- In a gearbox, this rod carries a shift fork and the dog that a hand lever pushes. It has three positions, 27.5 mm apart: gear, neutral, gear.
- Datum: outer left face of the gearbox lid, with the rod in its right-hand position.
- Guides: 20 mm bores at 0 to 73.5 and 255 to 285 mm. The left one is open to the outside and must not leak oil.
- Fork pin at 135.5 mm and dog pin at 528.4, both upright, 6 mm.
- Detent: a sprung 8 mm ball from above at 270 mm, 30 to 55 N.
- Room: the lid's right wall begins at 551 mm. On the left, a sheet cover stands 38 mm outside the lid, and the rod moves 55 mm towards it.
- Shifting force 100 N, taken by the fork 105 mm below the rod.
- Splashed oil inside, dust outside. 60 machines a year, one rod each.

Between the cover and the right wall there are 589 mm, and the stroke takes 55. That leaves 534 mm, of which the rod takes 529.5: it stops 3 mm short of the cover and, in the right-hand position, 1.5 mm short of the lid's wall. A rod of 531 mm would end right on that wall, and if the casting stood a little inward, the rod would stop before the ball has settled in its notch. A gap of 3 mm would be too much: the wall also stops the rod when the lever is pushed too hard, and 3 mm past its place the ball stands on the notch's edge and no longer draws the rod back. I ask the lid's designer to keep the wall within 1.3 mm of its place, so that the gap stays between 0.2 and 2.8 mm.

An O-ring seals the left guide. Its groove lies 45 mm from the rod's end, which keeps the ring inside the 73.5 mm guide over the whole stroke, with at least 6 mm to spare. The 16 mm floor squeezes the 2.5 mm ring by a fifth.

Three 90 degree notches, 27.5 mm apart, take the ball. They are 3 mm deep, so the ball rests on the flanks and clears the rounded root. The flanks are hardened because the ball rides over them at every shift.

The fork's offset bends the rod with 100 x 105 = 10.5 N m. At the 6 mm pin hole that makes 10,500 / 382 = 27 N/mm², which C45 bears easily.

I start from bright bar, turn the ends, mill the notches and grind the rod centreless to 19.95 mm, so it slides in its 20 mm guides.

The model, in build123d:

```python
"""First shift rod, in its right-hand position: z runs to the right along its axis, with the lid's outer left face at z = 40, and y points up."""

import itertools
import math
from build123d import *

X = Vector(1, 0, 0)
Y = Vector(0, 1, 0)
CUT = Mode.SUBTRACT
SIDES = (-1, 1)
RUN = 0.05  # clearance of running and sliding fits, off the shaft
QUENCH_R = 0.5
CROSS_PIN = 6  # spring pins through rods, shafts and hubs
BOX_X = (40, 605)
BOX_WALL = 14
BOX_MID = 310
FACE = 25
SHIFT = 55
GROOVE_W = 13
STAGE_XS = (100, 400)  # left face of each stage's left fixed gear
ROD_D = 20
ROD_GAP = 1.5  # from the first rod's end to the lid's cast wall, which stops it before the ball can leave its notch
ROD_XS = ((60, BOX_X[1] - BOX_WALL - ROD_GAP), (295, 638))
ROD_RING, ROD_RING_XS, RING_GROOVE = (16, 2.5), (105, 599), 3.3  # O-rings on the shift rods and the shift shaft
FORK_XS = [x + SHIFT + FACE + GROOVE_W / 2 for x in STAGE_XS]
FORK_PIN = 11
TOP_PIVOT_X = 554
TOP_FINGER = 150
TOP_LEAN = 5.5
FRONT_PIVOT_X = 494
DOG_XS = (TOP_PIVOT_X + TOP_FINGER * math.sin(math.radians(TOP_LEAN)), FRONT_PIVOT_X + SHIFT / 2)
DETENT_DEPTH = 3
DETENT_RELIEF = 2
DETENT_XS = (BOX_MID, BOX_MID + SHIFT / 2, BOX_MID + SHIFT)  # in gear, neutral, in gear


def both(half):
    return (-half, half)


def around(middle, size):
    return (middle - size / 2, middle + size / 2)


def grid(xs, ys, zs):
    return list(itertools.product(xs, ys, zs))


def facing(at, way, x_dir=None):
    return Plane(origin=at, x_dir=x_dir, z_dir=way).location


def boss(d, places, way, length, mode=Mode.ADD):
    with Locations(*[facing(at, way) for at in places]):
        Cylinder(d / 2, length, align=(Align.CENTER, Align.CENTER, Align.MIN), mode=mode)


def drill(d, places, way, depth):
    boss(d, places, way, depth, CUT)


def prism(sketch, way, reach, mode=Mode.ADD):
    extrude(sketch.moved(Location(way * min(reach))), amount=abs(reach[1] - reach[0]), dir=way, mode=mode)


def outline(plane, points, rounded=(), radius=QUENCH_R):
    with BuildSketch(plane) as sketch:
        Polygon(*points, align=None)
        if rounded:
            fillet([sketch.vertices().sort_by_distance(corner)[0] for corner in rounded], radius)
    return sketch.sketch


def turned(start, steps, edge=1.0, root=0):
    """A stepped shaft along Z with chamfered ends and a root radius at its shoulders; each step is (diameter, where it ends), and may add a chamfer for its shoulders."""
    points, z, sizes = [(0, start)], start, [0, *(step[0] for step in steps), 0]
    for before, (d, end, *lead), after in zip(sizes, steps, sizes[2:]):
        first, last = (sum(lead) * (d - other >= 2 * sum(lead)) if other else edge for other in (before, after))
        points += [(d / 2 - first, z), (d / 2, z + first), (d / 2, end - last), (d / 2 - last, end)]
        z = end
    roots = [(min(step[0], following[0]) / 2, step[1]) for step, following in itertools.pairwise(steps) if root]
    revolve(outline(Plane.XZ, list(dict.fromkeys([*points, (0, z)])), roots, root), Axis.Z)


def ring_groove(middle):
    """Seat of a shift rod's O-ring, with the rounded floor of ISO 3601-2."""
    floor = [(ROD_RING[0] / 2, z) for z in around(middle, RING_GROOVE)]
    revolve(outline(Plane.XZ, [*floor, *[(ROD_D, z) for _, z in reversed(floor)]], floor), Axis.Z, mode=CUT)


k = 0

r = ROD_D / 2
with BuildPart() as rod:
    turned(ROD_XS[k][0], [(ROD_D - RUN, ROD_XS[k][1])])
    ring_groove(ROD_RING_XS[k])
    for z in DETENT_XS:
        prism(outline(Plane.YZ, [(r, z - DETENT_DEPTH), (r, z + DETENT_DEPTH), (r - DETENT_DEPTH, z)]), X, both(r), CUT)
        drill(DETENT_RELIEF, [(-r, r - DETENT_DEPTH + DETENT_RELIEF / 2, z)], X, ROD_D)
    drill(CROSS_PIN, grid([0], [-r], [FORK_XS[k] + SIDES[k] * FORK_PIN, DOG_XS[k]]), Y, ROD_D)

result = rod.part
```
